Warm air from a fan of 172 mm bore leaves a chiller's cabinet through a cover on each side, which must keep out a 12 mm test finger. Each cover closes a window 386 mm long and 306 mm high in a 1 mm wall, between the undersides of a base and a shelf. Measured from the window's middle and from the wall's outer face, two M4 studs stand 6 mm down from the shelf at ±150 mm, 12 mm inward, and two pilots for 3.5 mm tapping screws lie in the base at the same places; the cover comes off from outside for service, and 3,000 are needed a year.

Free area and finger safety decide the hole: 12 × 9 mm, whose 9 mm height stops the test finger. There are 341 of them in 22 staggered rows, giving 341 × 108 = 36,800 mm² per panel against 23,200 mm² for the fan's bore.

The panel is 1 mm DC01 steel, powder-coated. A turret punch makes each hole in one hit, where a laser would trace 14.3 m of edge. The webs are at least 3.3 mm, well over the sheet's thickness, so the panel stays flat between hits.

At 406 mm long it laps the wall by 10 mm at each end. Flanges 20 mm deep and 380 mm long turn in under shelf and base. The upper one has 4.5 mm holes that hook onto the studs; the lower has 4 mm holes for two screws from below.

The model, in build123d:

```python
"""Vent panel. x runs along it from its middle, y up from its lower edge, 1 mm below the base, and z inward from its outer face, 1 mm outside the wall's.

FLOOR, SPLIT and VENT_TOP are heights above the ground; VENT_SCREWS are places from the cabinet's middle, across and along.
"""

from build123d import *

WIDTH = 250
FLOOR = 50
SPLIT = 356
SKIN = 1
RIM = 20
SIDE = WIDTH / 2
VENT_LENGTH, WINDOW_LENGTH = 406, 386
VENT_HOLE, VENT_PITCH, VENT_COUNT, VENT_TOP = (12, 9), (23, 12.3), (16, 22), 329.5
CLEAR = 4
M4_CLEAR = 4.5
VENT_SCREWS = [(x, y) for x in (-113, 113) for y in (-150, 150)]  # screws under the base, pins under the shelf
Y = Vector(0, 1, 0)
Z = Vector(0, 0, 1)


def facing(point, way):
    return Plane(Vector(point), z_dir=way).location


def holes(d, points, way=Z, shift=(0, 0, 0)):
    """Holes through the sheet that lies at each point."""
    with Locations(*[facing(Vector(p) + shift, way) for p in points]):
        Cylinder(d / 2, 10, mode=Mode.SUBTRACT)


def flange(length, leg, t=SKIN, angle=90):
    """A bend and its leg, rising from an edge that lies along x."""
    with BuildPart() as part:
        with BuildSketch(Plane.YZ):
            with BuildLine():
                bend = JernArc((0, t / 2), (1, 0), 1.5 * t, angle)
                PolarLine(bend @ 1, leg, angle)
            trace(line_width=t)
        extrude(amount=length / 2, both=True)
    return part.part


def vent_holes():
    """Middles of the staggered holes: along the panel, and above its lower edge."""
    across, rows = VENT_COUNT
    return [((i - (across - 1 - k % 2) / 2) * VENT_PITCH[0], VENT_TOP - FLOOR + SKIN - k * VENT_PITCH[1]) for k in range(rows) for i in range(across - k % 2)]


height = SPLIT - FLOOR + SKIN
with BuildPart() as panel:
    outline = Pos(0, height / 2) * Wire.make_rect(VENT_LENGTH, height - 4 * SKIN)
    extrude(Face(outline, [Pos(p) * Wire.make_rect(*VENT_HOLE) for p in vent_holes()]), SKIN, Z)
    with Locations(Pos(0, height - 2 * SKIN), Pos(0, 2 * SKIN) * Rot(0, 0, 180)):  # flanges under shelf and base
        add(flange(WINDOW_LENGTH - 6, RIM - 2 * SKIN))
    for d, v in ((CLEAR, 0), (M4_CLEAR, height)):
        holes(d, [(y, v, SIDE + SKIN - x) for x, y in VENT_SCREWS if x > 0], Y)

result = panel.part
```
